- Sets the rolling resistance of a camera slider by raising a nut under a spring; 300 a year.
- Datum: the carriage's deck, with a 1.6 mm nylon washer on it.
- A 6.1 mm bore runs 9.5 mm down into a pocket whose floor is 49 mm below the deck. The floor has a 4 mm hole on the same axis.
- The M5 nut is 6 mm high and can't turn. It must rise 4 mm from the floor and then stop.
- The knob passes through a shoe with a 6.1 mm bore and a spring with a 6.8 mm bore.
- It must stay captive when loose. A 4 mm E-clip (DIN 6799) fits in the pocket, under its roof.
- A rail's edge lies 8 mm from the axis and must not be overhung.
- Spring load up to 100 N, torque 0.2 N m by fingers. Outdoor use.

Four millimetres at 0.8 mm pitch make five turns, fine enough to set by feel. The shank is 6 mm thick for 40.6 mm below the head, and its shoulder stops the nut after exactly that rise. Only the last stretch carries the M5 thread. Below it a 3.8 mm tip runs in the floor's hole, so the long screw is held at both ends.

The head is 16 mm across, the most that the rail's edge allows, and 11 mm high for a good grip; 0.2 N m is then 25 N at the rim. The rim is knurled, and a 6 mm hex socket sits in the top.

A groove 11.3 mm under the head takes the E-clip just below the pocket's roof, with 0.2 mm of play. I turn it from free-cutting steel and plate it against rust.

The model, in CadQuery:

```python
"""Drag knob. The origin lies under the head, on the washer and so 1.6 mm above the deck; the shank points to -z.

DECK_Z, DRAG_KNOB_Z and POCKET_Z are heights above the rail's foot, 64 mm below the deck.
"""

import cadquery as cq
from math import radians, sqrt, tan

UNC38 = 9.525  # 3/8-16 UNC, the tripod and stand thread of ISO 1222
PITCH = {3: 0.5, 4: 0.7, 5: 0.8, 6: 1.0, 8: 1.25, UNC38: 25.4 / 16, 12: 1.0}
DRILL_POINT = 140
LEAD_IN = 0.3  # chamfer at the end of the tip
RAIL_H = 64
DECK_Z = RAIL_H
WASHER_T = 1.6
STEM_D = 6
CLIP_GROOVE_D = 4
CLIP_T = 0.7
CLIP_PLAY = 0.05
DRAG_KNOB_D, DRAG_KNOB_H, DRAG_KEY, DRAG_KEY_DEPTH = 16, 11, 6, 4
DRAG_TURNS = 5
DRAG_TIP_D = 3.8
DRAG_TIP_L = 3
DRAG_RELIEF_W = 1.5
DRAG_END_PLAY = 0.2
POCKET_Z = (15, 54.5)
DRAG_NUT_H = 6
DRAG_KNOB_Z = DECK_Z + WASHER_T
DRAG_SHANK_L = DRAG_KNOB_Z - POCKET_Z[0] - DRAG_NUT_H - DRAG_TURNS * PITCH[5]
DRAG_SCREW_L = DRAG_KNOB_Z - POCKET_Z[0] - 2 * DRAG_END_PLAY
DRAG_CLIP_AT = DRAG_KNOB_Z - POCKET_Z[1] + DRAG_END_PLAY


def point_length(d):
    return d / 2 / tan(radians(DRILL_POINT / 2))


def turned(points):
    """A body of revolution about Z through points (radius, z)."""
    return cq.Workplane("XZ").polyline(points).close().revolve(360, (0, 0), (0, 1))


def hex_socket(flats, depth, chip_room=0.5):
    """A key socket down from the origin, over its drilled pilot."""
    deep = depth + chip_room
    pilot = turned([(0, 0), (flats / 2 - 0.025, 0), (flats / 2 - 0.025, -deep), (0, -deep - point_length(flats))])
    return cq.Workplane("XY").polygon(6, 2 * flats / sqrt(3)).extrude(-depth).union(pilot)


def knob_head(d, h, c=0.5):
    return [(0, h), (d / 2 - c, h), (d / 2, h - c), (d / 2, c), (d / 2 - c, 0)]


def clip_groove(z):
    r, low = CLIP_GROOVE_D / 2, z - CLIP_T - CLIP_PLAY
    return [(r, z), (r + 1, z), (r + 1, low), (r, low)]


stem, tip, relief, end = STEM_D / 2, DRAG_TIP_D / 2, -DRAG_SHANK_L - DRAG_RELIEF_W, -DRAG_SCREW_L - DRAG_TIP_L
# the knurl on the rim is drawn plain
knob = turned([*knob_head(DRAG_KNOB_D, DRAG_KNOB_H), (stem, 0), (stem, -DRAG_SHANK_L), (tip, -DRAG_SHANK_L), (tip, relief), (5 / 2, relief),
               (5 / 2, 5 / 2 - tip - DRAG_SCREW_L), (tip, -DRAG_SCREW_L), (tip, end + LEAD_IN), (tip - LEAD_IN, end), (0, end)])
knob = knob.cut(turned(clip_groove(-DRAG_CLIP_AT)))
knob = knob.cut(hex_socket(DRAG_KEY, DRAG_KEY_DEPTH).translate((0, 0, DRAG_KNOB_H)))

result = knob
```
